A robot arm's turntable needs its lower bearing. An aluminium hub with a flange 68 mm across and 4 mm thick turns in it, through 180 degrees at up to 8 rpm.

Heights are from the plywood board below. The flange's underside runs at 5.9 mm, and a fixed cap ring, 88 mm across, sits at 10 mm and keeps the flange down. In the middle a motor's hexagon nut, 22 mm over its corners, stands 4 mm high. Board and cap have four 3.4 mm holes on a 39 mm radius.

Arm, platform and load weigh 16 N. If it is driven hard against the floor, it tips the flange with 7 N m. The motor's shaft must not feel that. It will be greased at assembly; there's dust about. Ten a year.

The flange should tip against something wide and slippery, so this is an acetal ring bored from bar, with a pocket for the flange. 7 N m across 68 mm is a little over 100 N at the rim, which a broad floor takes easily.

The pocket is 68.2 mm across, 0.1 mm clear all round, and 4.1 mm deep, so the cap leaves the flange 0.1 mm of play. A 0.5 mm chamfer leads it in.

The 30 mm bore clears the nut's corners by 4 mm, and the flange passes 1.9 mm above it. Outside, 88 mm matches the cap and leaves about 3 mm of wall on each side of the bolt holes. Those are drilled through in a jig, and the bolts clamp cap, ring and board together.

The model, in build123d:

```python
"""Thrust ring."""

from functools import cache
from math import cos, radians, sin
from build123d import *

M3_CLEAR = 3.4
RING_D = 88
RING_H = 10
RING_BORE = 30
RING_BOLT_R = 39
FLANGE_D = 68
FLANGE_T = 4
RING_PLAY = 0.2


def polar(radius, angle):
    return radius * cos(radians(angle)), radius * sin(radians(angle))


def half_section(points):
    """The section of a round piece, as (radius, z) points, to revolve about Z."""
    with BuildSketch(Plane.XZ) as section:
        Polygon(*points, align=None)
    return section.sketch


RING_BOLTS = [polar(RING_BOLT_R, a) for a in (45, 135, 225, 315)]


@cache
def make_thrust_ring():
    r, seat, floor = RING_D / 2, (FLANGE_D + RING_PLAY) / 2, RING_H - FLANGE_T - RING_PLAY / 2
    with BuildPart() as ring:
        revolve(half_section([(RING_BORE / 2, 0), (r, 0), (r, RING_H), (seat + 0.5, RING_H), (seat, RING_H - 0.5), (seat, floor), (RING_BORE / 2, floor)]), Axis.Z)
        with Locations(*RING_BOLTS):
            Hole(M3_CLEAR / 2)
    return ring.part


result = make_thrust_ring()
```
